Three motor leads, 3 mm thick, pass through the deck of a drone's motor pod, and this seal keeps spray and wash water above from the controller below. The deck is 2.4 mm thick; its hole is 11.1 mm at the top and 11.2 at the bottom. A raised motor seat begins 7 mm from the hole's centre, and the windings hang 4.6 mm above the deck. The leads get their plugs after they have been drawn through, and the seal must stay put when they are tugged. We need 2,000 a year.

Tugging rules out a plain disc, so this is a grommet with a lip on each side of the deck. EPDM stands water and most farm sprays, and the groove between the lips calls for moulding. The mould opens across the grommet's axis, and three pins drawn along it form the lead holes.

The waist is 11.8 mm, which squeezes it by 0.6 to 0.7 mm in the hole and closes the rubber on the leads. The waist is as long as the deck is thick. The lips are 13.4 mm across, so they overlap the hole by at least 1.1 mm and still clear the motor's seat by 0.3 mm. They are 2 mm thick, well under the windings.

The lead holes are 3 mm and lie on a 2.5 mm radius, with 1.3 mm of rubber between them. They aren't slit, since the leads arrive without plugs and an unbroken hole seals better.

CAD program (build123d, mm):

```python
"""Phase seal. A grommet with a flange on each side of the pod's deck. The stator's leads are drawn through before they get their plugs."""

import math
from build123d import *

POD_DECK = 3
SEAT_RISE = 0.6
PHASE_HOLE = (33, 11)
SEAL_GRIP = 0.8
PHASE_FLANGE = 0.8
GROMMET_LIP = 2
PHASE_LEAD = (2.5, 3)


def sin(a):
    return math.sin(math.radians(a))


def cos(a):
    return math.cos(math.radians(a))


def tan(a):
    return math.tan(math.radians(a))


def around(r, a):
    return r * cos(a), r * sin(a)


def outline(points, radii=0, plane=Plane.XY):
    """A face through the points; radii: one for all corners, or one for each."""
    radii = radii if isinstance(radii, (list, tuple)) else [radii] * len(points)
    points = [Vector(*p) for p in points]
    if sum(a.cross(b).Z for a, b in zip(points, points[1:] + points[:1])) < 0:
        points, radii = points[::-1], radii[::-1]
    arcs = [rounded_corner(points[k - 1], p, points[(k + 1) % len(points)], r) for k, (p, r) in enumerate(zip(points, radii))]
    edges = []
    for arc, following in zip(arcs, arcs[1:] + arcs[:1]):
        if len(arc) == 3:
            edges.append(Edge.make_three_point_arc(*arc))
        edges.append(Edge.make_line(arc[-1], following[0]))
    return plane * Face(Wire(edges))


def rounded_corner(before, corner, after, r):
    """Start, middle and end of the arc that rounds a corner."""
    if not r:
        return [corner]
    a, b = (before - corner).normalized(), (after - corner).normalized()
    half = a.get_angle(b) / 2
    return [corner + a * (r / tan(half)), corner + (a + b).normalized() * (r / sin(half) - r), corner + b * (r / tan(half))]


def half_section(points, radii=0):
    """Half a section for a revolve: (radius, z) about Z, or (x, radius) about X."""
    return outline(points, radii, Plane.XZ)


def rod(start, along, d, length):
    return Solid.make_cylinder(d / 2, length, Plane(tuple(start), z_dir=tuple(along)))


DOWN = (0, 0, -1)
PHASE_LEADS = [(*around(PHASE_LEAD[0], a), PHASE_LEAD[1]) for a in (60, 180, -60)]
hole_d = PHASE_HOLE[1] + SEAL_GRIP
flange = PHASE_FLANGE
leads = PHASE_LEADS
dish = 0
panel = POD_DECK - SEAT_RISE

r, lip = hole_d / 2, GROMMET_LIP
with BuildPart() as grommet:
    revolve(half_section([(0, lip), (r + flange, lip), (r + flange, 0), (r, 0), (r, -panel), (r + flange, -panel), (r + flange, -panel - lip), (0, -panel - lip)], [0, 1, 0, 0, 0, 0, 1, 0]), Axis.Z)
    if dish:
        add(rod((0, 0, 0), DOWN, dish, panel + lip), mode=Mode.SUBTRACT)
    for x, y, d in leads:
        add(rod((x, y, lip), DOWN, d, panel + 2 * lip), mode=Mode.SUBTRACT)

result = grommet.part
```
